16,000 U-shaped tubes a year are needed for a freezer's condenser, eight in each. Hot refrigerant flows through them at up to 28 bar and gives its heat to the fins.

The fin pack is 253 mm long, with a 1.5 mm end plate on each side. Fins and plates have 9.5 mm holes, 32 mm apart. A tube is pushed through two neighbouring holes from one side, and then expanded to grip the fins.

On the far side, links of 8 mm copper pipe join the tubes in series. They enter the open ends 8 mm deep and are torch brazed, so the ends must stand 10 to 20 mm clear of the fins. On the closed side 40 mm is free beyond the plate.

The tube must lead heat, braze and stretch when it is expanded; soft copper does all three. It is cut and bent on a CNC bender.

The outside is 9.2 mm and the wall 0.7 mm. An outside of 9.5 mm, the same as the holes, would leave no play, and the tube couldn't be pushed through the 80 fins. At 9.2 mm it goes in with 0.3 mm of play, and an 8.2 mm expander, pushed in from the open ends, widens it to just over 9.5 mm, so that it grips.

An 8 mm link slides into the expanded 8.2 mm bore with 0.1 mm all round for the brazing alloy, and no separate socket is needed. Expanding thins the wall to about 0.67 mm. At 28 bar its stress is about 2.8 × 8.2 / (2 × 0.67) = 17 MPa, low even for annealed copper.

The hole pitch sets the bend: a half circle of 16 mm radius, 1.7 diameters, which is tight and needs a well supported tube. The straight legs are 274 mm long. They cover the 253 mm pack, stand out 15 mm at the open end for the torch, and leave 6 mm before the bend starts, so the bend stays clear of the 1.5 mm plate.

The part in CadQuery (millimetres):

```python
"""Condenser tube."""

import cadquery as cq

TUBE_D = 9.2  # before it is expanded into the 9.5 holes
TUBE_WALL = 0.7
TUBE_PITCH = 32
TUBE_OUT = 15

COND_COUNT = 80
COND_PITCH = 3.2
COND_FIN = 0.2

length = (COND_COUNT - 1) * COND_PITCH + COND_FIN
leg = length + TUBE_OUT + 22
radius = TUBE_PITCH / 2

path = (
    cq.Workplane("XZ")
    .moveTo(-radius, 0)
    .lineTo(-radius, leg - radius)
    .threePointArc((0, leg), (radius, leg - radius))
    .lineTo(radius, 0)
)

result = (
    cq.Workplane("XY", origin=(-radius, 0, 0))
    .circle(TUBE_D / 2)
    .circle(TUBE_D / 2 - TUBE_WALL)
    .sweep(path)
)
```
